This wall is half of the ring that joins the floor plate and top plate of a robot's riser. Both plates are already drawn: 900 mm along x by 860 mm, with corners cut off by 52 mm and the eight angles that this leaves rounded to 18 mm. The clear height between them is 177 mm.

From the riser's centre, the two halves meet at (450, 0) and (-450, 0) and are welded there, as well as to both plates. The outside of the ring should follow the plates' edge.

The robot puts 12 kN of weight on the riser and tips it with up to 20 kN m when it brakes. Floor anchors are fitted inside the ring, so keep the inside clear. Each riser takes two walls, 120 a year in all.

Strength asks little here. The tipping moment of 20 kN m, across 0.89 m between the end walls, is 22 kN. On an end wall 756 mm wide and 8 mm thick that is under 4 MPa, so the wall needs no ribs and the inside stays free for the anchors.

The main choice is how to go round the corners. Flat strips would need an upright weld at each of the ring's eight angles. One laser-cut strip of S235 with four bends of 45 degrees needs none, so a riser has only the two upright seams where its halves meet.

The inner bend radius is 10 mm, a little over the thickness. The strip is 177 mm high along its whole length, so it has no top or bottom, and the same piece turned by 180 degrees makes the other half. It is painted after welding.

The model, in build123d:

```python
"""Riser wall."""

from build123d import *

RISER_H = 220


def Z(z):
    return Pos(0, 0, z)


def octagon(x, y, cut, about=(0, 0)):
    """The corners of a rectangle of 2x by 2y whose own corners are cut off."""
    quarter = [(x, y - cut), (x - cut, y), (cut - x, y), (-x, y - cut)]
    return [(about[0] + s * u, about[1] + s * v) for s in (1, -1) for u, v in quarter]


RISER_L = 900
RISER_CUT = 52
RISER_W = 860
RISER_WALL, RISER_TOP, RISER_FLOOR = 8, 30, 15
FOOT_SEAT = 2  # after welding, seats for the robot's four feet are milled this deep into the top plate


def strip(at, path, t, r):
    """The section of sheet that lies to the left of a path, bent at its corners to the inner radius r."""
    ways = [(Vector(*b) - Vector(*a)).normalized() for a, b in zip(path, path[1:])]
    lefts = [Vector(-w.Y, w.X) for w in ways]
    edges, ends = [], []
    for lift in (0, t):
        here = Vector(*path[0]) + lefts[0] * lift
        ends.append(here)
        for corner, a, b in zip(path[1:], lefts, lefts[1:]):
            reach = r + t if a.cross(b).Z > 0 else -r
            centre = Vector(*corner) + (a + b) * reach / (1 + a.dot(b))
            arc = [centre + n * (lift - reach) for n in (a, (a + b).normalized(), b)]
            edges += [Edge.make_line(here, arc[0]), Edge.make_three_point_arc(*arc)]
            here = arc[2]
        ends.append(Vector(*path[-1]) + lefts[-1] * lift)
        edges.append(Edge.make_line(here, ends[-1]))
    return at * Face(Wire.combine(edges + [Edge.make_line(ends[0], ends[2]), Edge.make_line(ends[1], ends[3])])[0])


RISER_PLAN = octagon(RISER_L / 2, RISER_W / 2, RISER_CUT)
RISER_BEND = 10
RISER_WALL_PATH = [(RISER_L / 2, 0), *RISER_PLAN[:4], (-RISER_L / 2, 0)]
RISER_WALL_H = RISER_H + FOOT_SEAT - RISER_TOP - RISER_FLOOR

with BuildPart() as wall:
    extrude(strip(Z(0), RISER_WALL_PATH, RISER_WALL, RISER_BEND), RISER_WALL_H, dir=(0, 0, 1))

result = wall.part
```
